This rod keeps a palletizing robot's gripper level: it links a fixed post to a rocker on the elbow. 200 a year.

- Two parallel pins, 1,250 mm apart. Each carries a pair of 32007 bearings (35 × 62 × 18) back to back, with a spacer between them.
- On the pin's flange side a 62 × 7 seal closes the eye. On the other side is a cap with a 61.91 spigot, 10 long. The cap has a ring groove 3.15 wide, 6.5 mm in, by which the rod must hold it.
- The pins' bosses end 37 mm from the rod's middle plane.
- The axis of a hub of 150 diameter comes to 112 mm from the line between the pins.
- Push or pull up to 12 kN, reversing.
- A cable clamp may be added later near either end.
- Dust, splashes.

Long, thin and loaded in compression, the rod must above all not buckle. I cast it in ductile iron, with eyes and shank in one piece, and bore both eyes in one setting to hold the 1,250.

The shank is 56 deep and 32 thick, with a groove in each side that leaves a 14 mm web. In its weak direction it has about 82,000 mm⁴, so it buckles near π² × 169,000 × 82,000 / 1,250² = 88 kN, seven times the load. Half its depth is 28, which passes the hub with 9 mm to spare.

Each eye is 108 across and 68 wide, 3 mm clear of the boss. Bores of 61.95 go in 27 from both sides and leave a 14 mm shoulder between the bearings. An M4 set screw through the eye's wall, 6.5 under the face, enters the cap's groove. Two M10 threads in the web, 100 from the pins, take clamps.

The part in FreeCAD (millimetres):

```python
"""Rear rod."""

import math
import FreeCAD as App
import Part
from FreeCAD import Vector

LOWER_ARM = 1250
EYE_WIDTH = 68
DRAFT = 1.2
STOCK = 4                        # on machined faces of castings
LEAD_IN = 1
PRESS = 0.05                     # on the diameter of a bush that is pressed in, or off the bore for a bearing's outer ring
HEADROOM = 12                    # a milled face is cleared so far above itself
CLEARANCE = {3: 3.4, 4: 4.5, 5: 5.5, 6: 6.6, 8: 9, 10: 11, 12: 13.5, 16: 17.5, 20: 23}


def polar(radius, angle):
    return Vector(radius * math.cos(math.radians(angle)), radius * math.sin(math.radians(angle)), 0)


def tangent(a, b):
    """The angle of the outward normal where a belt runs from circle a to circle b."""
    dx, dy = b[0] - a[0], b[1] - a[1]
    return math.degrees(math.atan2(dy, dx) - math.acos((a[2] - b[2]) / math.hypot(dx, dy)))


def belt(circles, z, inset=0):
    """The wire of a belt at height z that runs anticlockwise round circles (x, y, r); it runs against those whose r is negative."""
    normals = [tangent(a, b) for a, b in zip(circles, circles[1:] + circles[:1])]
    circles, edges = [(Vector(x, y, z), r - inset) for x, y, r in circles], []
    for k, (centre, r) in enumerate(circles):
        sweep = (normals[k] - normals[k - 1]) % 360 - (360 if r < 0 else 0)
        arc = [centre + polar(r, normals[k - 1] + sweep * f) for f in (0, 0.5, 1)]
        following, radius = circles[(k + 1) % len(circles)]
        edges += [Part.Arc(*arc).toShape(), Part.LineSegment(arc[2], following + polar(radius, normals[k])).toShape()]
    return Part.Wire(edges)


def rounded(shape, end, edge):
    """Rounds the edges that lie at height end."""
    return shape.makeFillet(edge, [e for e in shape.Edges if abs(e.CenterOfMass.z - end) < 1e-4])


def slab(circles, parting, end, edge, draft=DRAFT):
    """A cast wall from the parting to its end, drafted away from the parting, with its far edges rounded."""
    inset = abs(end - parting) * math.tan(math.radians(draft))
    wall = Part.makeLoft([belt(circles, parting), belt(circles, end, inset)], True, True)
    return rounded(wall, end, edge)


def dish(circles, floor, mouth, edge=6):
    """A cast pocket, drafted from its mouth to its rounded floor."""
    return slab(circles, mouth, floor, edge, draft=2)


def revolved(points):
    """A solid of revolution about Z from (radius, z) points."""
    outline = [Vector(r, 0, z) for r, z in points]
    face = Part.Face(Part.makePolygon(outline + outline[:1]))
    return face.revolve(Vector(0, 0, 0), Vector(0, 0, 1), 360)


ROD_BEARING = (35, 62, 18)
BOSS_D = 108
PUSH_EYE_D = 124
ROD_DEPTH, ROD_THICK, ROD_GROOVE, ROD_WEB = 56, 32, 26, 14
ROD_BEARING_DEPTH = 27
CAP_SCREW = (4, 20)
CAP_SCREW_AT, CAP_SCREW_WAY = 6.5, 12             # its axis under the eye's face, and the plain hole over its thread


def cup_shoulder(bearing):
    """The bore of the shoulder between two cups."""
    return bearing[1] - 8


def eye_seats(bearing, depth):
    """Both sides of each eye."""
    face, pad = EYE_WIDTH / 2, (PUSH_EYE_D + 6) / 2
    bore, shoulder = (bearing[1] - PRESS) / 2, cup_shoulder(bearing) / 2
    upper = [(0, face + HEADROOM), (pad, face + HEADROOM), (pad, face), (bore + LEAD_IN, face),
             (bore, face - LEAD_IN), (bore, face - depth), (shoulder, face - depth)]
    return revolved(upper + [(r, -z) for r, z in reversed(upper)])


def cap_screw_holes(length):
    """On the rod's +Y side."""
    wall = (BOSS_D - ROD_BEARING[1]) / 2
    holes = []
    for x in (0, length):
        start = Vector(x, BOSS_D / 2 + HEADROOM, EYE_WIDTH / 2 - CAP_SCREW_AT)
        holes.append(Part.makeCylinder(CLEARANCE[CAP_SCREW[0]] / 2, HEADROOM + CAP_SCREW_WAY, start, Vector(0, -1, 0)))
        holes.append(Part.makeCylinder(CAP_SCREW[0] / 2, HEADROOM + wall + 1, start, Vector(0, -1, 0)))
    return holes


def rod_body(length):
    # the upper half, from the parting up
    shank = [(0, 0, 50), (75, -ROD_DEPTH / 2 - 30, -30), (length - 75, -ROD_DEPTH / 2 - 30, -30), (length, 0, 50), (length - 75, ROD_DEPTH / 2 + 30, -30), (75, ROD_DEPTH / 2 + 30, -30)]
    half = slab(shank, 0, ROD_THICK / 2, edge=5)
    groove = [(80, 0, ROD_GROOVE / 2), (length - 80, 0, ROD_GROOVE / 2)]
    half = half.cut(dish(groove, ROD_WEB / 2, ROD_THICK / 2 + 1, edge=4))
    height = EYE_WIDTH / 2 + STOCK
    boss = Part.makeCone(BOSS_D / 2, BOSS_D / 2 - height * math.tan(math.radians(DRAFT)), height)
    boss = rounded(boss, height, 12)
    for x in (0, length):
        half = half.fuse(boss.translated(Vector(x, 0, 0)))
    return half.fuse(half.mirror(Vector(0, 0, 0), Vector(0, 0, 1))).removeSplitter()


length = LOWER_ARM

rod = rod_body(length)

# bearing seats
seats = eye_seats(ROD_BEARING, ROD_BEARING_DEPTH)
for x in (0, length):
    rod = rod.cut(seats.translated(Vector(x, 0, 0)))

# set screws and their ways
for hole in cap_screw_holes(length):
    rod = rod.cut(hole)

# clamp threads
for x in (100, length - 100):
    rod = rod.cut(Part.makeCylinder(10 / 2, ROD_WEB + 2, Vector(x, 0, -ROD_WEB / 2 - 1)))

result = rod
Part.show(result)
```
